- Connects one battery pole to a circuit board that measures cell voltage.
- Datum: the pole's axis, and the flat face of the aluminium link on it.
- The tab is clamped on that face by an M6 screw with a 12 mm washer.
- Board: 1.6 thick, parallel to the link. Its near face is 23.0 above the link, its far face 24.6. Its edge runs 23.5 from the pole's axis. The tab is soldered in a 2.4 hole 35.15 from the axis, entered from the far face.
- Along the board's edge, the pole may sit 2 off its place either way. Later the cells swell and shift it by a few tenths more, which must not load the solder joint.
- Current: up to 1 A.
- 36,000 a year.

The tab climbs 24.6 from link to board and has to stay soft. I stamp it from 0.3 mm nickel 200 strip, which solders well and does not corrode under a screw. At 36,000 a year a progressive die pays, and it does the bends too.

The strip is 6 wide. It runs flat from the pole, turns up at 22.5, which leaves 1 mm to the board's edge, and turns in over the far face. When the pole shifts along the edge, the thin flat runs twist and the upright tilts, so little force reaches the solder.

The eye is 12 wide, like the washer, with a hole 10.4 x 6.4. That lets the pole sit 2 off either way before the screw is tightened.

At the board the strip narrows to a leg 2 wide, which fits the 2.4 hole. It is 3 long, so 1.4 shows behind the board for the solder. The leg's section is 2 x 0.3 = 0.6 mm², so 1 A makes 1.7 A/mm².

CAD program (FreeCAD, mm):

```python
"""Sensing tab. Nickel strip from under a pole screw over the sensing board's edge; its leg is soldered through the board.

The slotted eye takes the stack's tolerance, and the tall crank sways as the cells breathe."""

import math

import FreeCAD as App
import Part
from FreeCAD import Vector

UP = Vector(0, 0, 1)
MEDIUM = 2.28
WASHER = {3: (3.2, 7, 0.5), 4: (4.3, 9, 0.8), 6: (6.4, 12, 1.6), 8: (8.4, 16, 1.6)}  # bore, outside, thickness
BOARD_T = 1.6
RAIL_X = 120
CELL_H = 204.5
POLE_H = 2.7
BACK_LINER_T = 1
CELL_BASE_X = RAIL_X - BACK_LINER_T
CELL_TOP_X = CELL_BASE_X - CELL_H
POLE_X = CELL_TOP_X - POLE_H
STACK_PLAY = 2  # by so much a clamped stack may be taller or shorter
RETAINER_X = CELL_TOP_X - 3
SENSE_STANDOFF = 25
SENSE_X = RETAINER_X - SENSE_STANDOFF
TAB_T, TAB_W, TAB_KNEE, TAB_L, TAB_BEND = 0.3, 6, 22.5, 35, 0.6
LEG_W = 2
LEG_L = 3
LEG_SHOULDER = 2


def outline(points, y):
    """A polygon in x and z; a third number rounds that corner."""
    spots = [Vector(p[0], y, p[1]) for p in points]
    corners = []
    for i, point in enumerate(points):
        spot = spots[i]
        if len(point) == 2:
            corners.append([spot])
            continue
        back = (spots[i - 1] - spot).normalize()
        ahead = (spots[(i + 1) % len(spots)] - spot).normalize()
        half = back.getAngle(ahead) / 2
        radius = point[2]
        reach = radius / math.tan(half)
        middle = spot + (back + ahead).normalize() * (radius / math.sin(half) - radius)
        corners.append([spot + back * reach, middle, spot + ahead * reach])
    edges = []
    for i, corner in enumerate(corners):
        edges.append(Part.LineSegment(corners[i - 1][-1], corner[0]).toShape())
        if len(corner) == 3:
            edges.append(Part.Arc(*corner).toShape())
    return Part.Face(Part.Wire(edges))


def folded(path, t, radius, width):
    """Bent sheet, centred on y = 0: one face follows the path in x and z, and the metal lies to its left."""
    path = [Vector(x, z, 0) for x, z in path]
    ways = [(b - a).normalize() for a, b in zip(path, path[1:])]
    near, far = [(path[0].x, path[0].y)], []
    start = path[0] + UP.cross(ways[0]) * t
    far.append((start.x, start.y))
    for point, before, after in zip(path[1:-1], ways, ways[1:]):
        mitre = point + UP.cross(before + after) * (t / (1 + before.dot(after)))
        turn = before.cross(after).z
        radii = (radius + t, radius) if turn > 0 else (radius, radius + t)
        near.append((point.x, point.y, radii[0]))
        far.append((mitre.x, mitre.y, radii[1]))
    end = path[-1] + UP.cross(ways[-1]) * t
    near.append((path[-1].x, path[-1].y))
    far.append((end.x, end.y))
    return outline(near + far[::-1], -width / 2).extrude(Vector(0, width, 0))


def slot(length, width, z, height):
    """A round-ended block, long in y."""
    r = width / 2
    s = length / 2 - r
    wire = Part.Wire([
        Part.LineSegment(Vector(r, -s, z), Vector(r, s, z)).toShape(),
        Part.Arc(Vector(r, s, z), Vector(0, s + r, z), Vector(-r, s, z)).toShape(),
        Part.LineSegment(Vector(-r, s, z), Vector(-r, -s, z)).toShape(),
        Part.Arc(Vector(-r, -s, z), Vector(0, -s - r, z), Vector(r, -s, z)).toShape(),
    ])
    return Part.Face(wire).extrude(Vector(0, 0, height))


rise = POLE_X - MEDIUM - SENSE_X + BOARD_T
strip = folded([(0, 0), (TAB_KNEE, 0), (TAB_KNEE, rise), (TAB_L - LEG_SHOULDER, rise)], TAB_T, TAB_BEND, TAB_W)
leg = folded([(TAB_L - LEG_SHOULDER, rise), (TAB_L, rise), (TAB_L, rise - LEG_L)], TAB_T, TAB_BEND, LEG_W)
eye = slot(WASHER[6][1] + 2 * STACK_PLAY, WASHER[6][1], 0, TAB_T)
tab = strip.fuse(leg).fuse(eye).removeSplitter()
tab = tab.cut(slot(WASHER[6][0] + 2 * STACK_PLAY, WASHER[6][0], -5, 10)).removeSplitter()

result = tab
Part.show(result)
```
